The bell is the top of a drone motor's rotor: it joins the propeller, the shaft and the steel magnet ring. Measured up from the motor's mounting face, the ring ends at 18.5 mm and is 44 mm outside and 41 mm inside. Fourteen magnets, each 21 degrees wide, line it up to 16.5 mm, at an inner diameter of 38.8 mm, and must be evenly spaced. The shaft has a 5.6 mm collar up to 22 mm, then a 4.03 mm seat up to 27.5 mm, then a 3.96 mm pin up to 36.5 mm, which passes out through the top of the bell and centres the propeller. Windings below reach 18 mm high at 17 mm radius. The propeller's 22 mm hub sits at 28 mm, with two M3 screws 12 mm apart. It passes 0.20 N m and 11 N of lift at up to 7,000 rpm in open air, and must let cooling air through. Six per craft make 600 a year.

True running matters most at 7,000 rpm, so the spigot for the ring and the shaft bore are turned in one chucking, from aluminium bar. The spigot is 40.96 mm in the ring's 41 mm, a close fit for adhesive. The 4.00 mm bore is pressed on the 4.03 mm seat, down to the collar.

Propeller screws go into M3 threads in the 22 mm boss. Torque therefore runs from ring to crown to propeller and bypasses the press fit, which carries the lift. There are four threads, so the propeller can go on in two positions.

The crown is a cone 2 to 3 mm thick that clears the windings by about 1.5 mm. Six windows in it let air through, with 5.4 mm spokes between.

Below the spigot, fourteen teeth 1.5 mm high are milled at equal pitch. Each gap is 21.5 degrees for a 21-degree magnet, so the magnets space themselves while the adhesive sets.

The part in build123d (millimetres):

```python
"""Bell."""

import math
from build123d import *

M3 = 3
MOTOR_D = 44
LEAD_IN = 0.3
STATOR_D = 38
YOKE_Z, YOKE_H = 7, 11.5
POLES = 14
AIR_GAP = 0.4
MAGNET_T = 1.1
MAGNET_ARC = 21
YOKE_BORE = STATOR_D + 2 * (AIR_GAP + MAGNET_T)  # leaves a wall of 1.5, which carries the magnets' flux under 1.7 T
COMB_H, COMB_POCKET = 1.5, (17.5, 23, MAGNET_ARC + 0.5)  # the bell's teeth space the magnets; pocket: from, to, angle
RIM_Z = YOKE_Z + YOKE_H
SPIGOT_D, SPIGOT_BORE, SPIGOT_H = YOKE_BORE - 0.04, STATOR_D + 2 * AIR_GAP, 2
COMB_Z = RIM_Z - SPIGOT_H - COMB_H
CEILING_D, CEILING_Z = 24, 22
RIM_H, RIM_CHAMFER, CONE_Z, BOSS_D, BELL_TOP = 1.5, 0.8, 24.5, 22, 28
BELL_WINDOWS, BELL_WINDOW, WINDOW_R, WINDOW_BEVEL = 6, (12, 19.2, 2.7), 1.6, 0.5
SHAFT_BORE = 4
HUB_PCD = 12  # the three-hole hub that is sold: a 4 mm bore and two M3 holes 12 mm apart


def polar(radius, angle):
    return radius * math.cos(math.radians(angle)), radius * math.sin(math.radians(angle))


def window(inner, outer, spoke, count):
    """One of count openings between two circles and parallel-sided spokes, about +x."""
    with BuildSketch() as opening:
        Circle(outer)
        Circle(inner, mode=Mode.SUBTRACT)
        for side in (1, -1):
            with Locations(Rot(0, 0, side * 180 / count) * Pos(0, side * (outer - spoke))):
                Rectangle(4 * outer, 2 * outer, mode=Mode.SUBTRACT)
        fillet(opening.vertices(), WINDOW_R)
    return opening.sketch


def section(points):
    """Half of a turned piece, from its corners (radius, z)."""
    with BuildSketch(Plane.XZ) as half:
        Polygon(*points, align=None)
    return half.sketch


BELL_INSIDE = [(SPIGOT_BORE / 2, COMB_Z), (SPIGOT_BORE / 2, RIM_Z), (CEILING_D / 2, CEILING_Z)]
BELL_SPIGOT = [(SPIGOT_D / 2 - LEAD_IN, COMB_Z), (SPIGOT_D / 2, COMB_Z + LEAD_IN), (SPIGOT_D / 2, RIM_Z), (MOTOR_D / 2, RIM_Z)]
BELL_CROWN = [(MOTOR_D / 2, RIM_Z + RIM_H), (MOTOR_D / 2 - RIM_CHAMFER, RIM_Z + RIM_H + RIM_CHAMFER), (BOSS_D / 2, CONE_Z), (BOSS_D / 2, BELL_TOP - LEAD_IN), (BOSS_D / 2 - LEAD_IN, BELL_TOP)]


def magnet_pocket():
    """The gap between two teeth of the bell, about +x."""
    inner, outer, angle = COMB_POCKET
    with BuildSketch() as pocket:
        Polygon(polar(inner, -angle / 2), polar(outer, -angle / 2), polar(outer, angle / 2), polar(inner, angle / 2), align=None)
        fillet(pocket.vertices(), WINDOW_R)
    return pocket.sketch


bore = [(SHAFT_BORE / 2, BELL_TOP), (SHAFT_BORE / 2, CEILING_Z + LEAD_IN), (SHAFT_BORE / 2 + LEAD_IN, CEILING_Z)]
with BuildPart() as bell:
    revolve(section(BELL_SPIGOT + BELL_CROWN + bore + BELL_INSIDE[::-1]), Axis.Z)
    with BuildSketch():
        with PolarLocations(0, BELL_WINDOWS, 180 / BELL_WINDOWS):
            add(window(*BELL_WINDOW, BELL_WINDOWS))
    extrude(amount=BELL_TOP, mode=Mode.SUBTRACT)
    crown = bell.faces().filter_by(GeomType.CONE).filter_by_position(Axis.Z, RIM_Z + RIM_H, CONE_Z).sort_by(SortBy.AREA)[-1]
    chamfer([edge for wire in crown.inner_wires() for edge in wire.edges()], WINDOW_BEVEL)
    with BuildSketch(Plane.XY.offset(COMB_Z)):
        with PolarLocations(0, POLES):
            add(magnet_pocket())
    extrude(amount=COMB_H, mode=Mode.SUBTRACT)
    with Locations((0, 0, BELL_TOP)), PolarLocations(HUB_PCD / 2, 4):
        Hole(M3 / 2)

result = bell.part
```
